Carries both front swivel castors of a small driverless vehicle. 50 a year.
- Datum: vehicle centreline and the castors' swivel line across it; heights from the floor.
- Castors: swivel axes 140 to each side, plates 50 x 50 with their upper faces at height 83. Each has four M5 x 10 screws on 38 x 38, put in from below through 3 mm of plate.
- Above: the turned-down, doubled edges of a stainless nose deck, lower edge at height 91. They cross the swivel line from x = ±102 to ±109. Nothing else supports it.
- Load: up to 600 N upward at each wheel, which trails 20 from its swivel axis in any direction.
- The skin leaves 190 to each side.
- Wet-mopped floors.

The castors stand outside the deck's edges, so each end is a short cantilever. The worst case is a wheel trailing outward: 160 - 109 = 51 mm of lever, and 600 N makes 31 N m. Deck and castors leave a gap of exactly 8 mm. A flat 50 x 8 section has a modulus of 533 mm³, so the stress is about 57 MPa, against some 210 MPa yield for 304.

One bar right across, 334 long, serves better than two separate pads, because it ties both deck edges together and sets both castors level. It reaches 2 mm past the castor plates at each end. Its corners have a radius of 4.

It is laser-cut and welded to the deck. The eight M5 threads are drilled and tapped afterwards, so that weld distortion doesn't shift them. The screws reach 7 mm in and don't come out on top.

The model, in CadQuery:

```python
"""Castor bar. It is welded across the nose, under the deck's doubled edges, and reaches into both corners.

Origin: where the centreline crosses the swivel line, on the bar's underside, 83 above the floor.
"""

import cadquery as cq

DECK_Z = 109
DECK_LIP = 18
CASTOR_H = 83
CASTOR_X = 140
CASTOR_PLATE = 50
CASTOR_HOLES = 38
BAR_T = DECK_Z - DECK_LIP - CASTOR_H  # the nose castors' bar lies under the deck's lips


def pair(pitch, y=0):
    return [(-pitch / 2, y), (pitch / 2, y)]


def corners(x, y):
    return pair(x, -y / 2) + pair(x, y / 2)


BAR_THREADS = [(u + x, y) for u, _ in pair(2 * CASTOR_X) for x, y in corners(CASTOR_HOLES, CASTOR_HOLES)]

bar = (
    cq.Workplane("XY")
    .box(2 * CASTOR_X + CASTOR_PLATE + 4, CASTOR_PLATE, BAR_T, centered=(True, True, False))
    .edges("|Z")
    .fillet(4)
    .faces(">Z")
    .workplane(origin=(0, 0, BAR_T))
    .pushPoints(BAR_THREADS)
    .hole(5)
)

result = bar
```
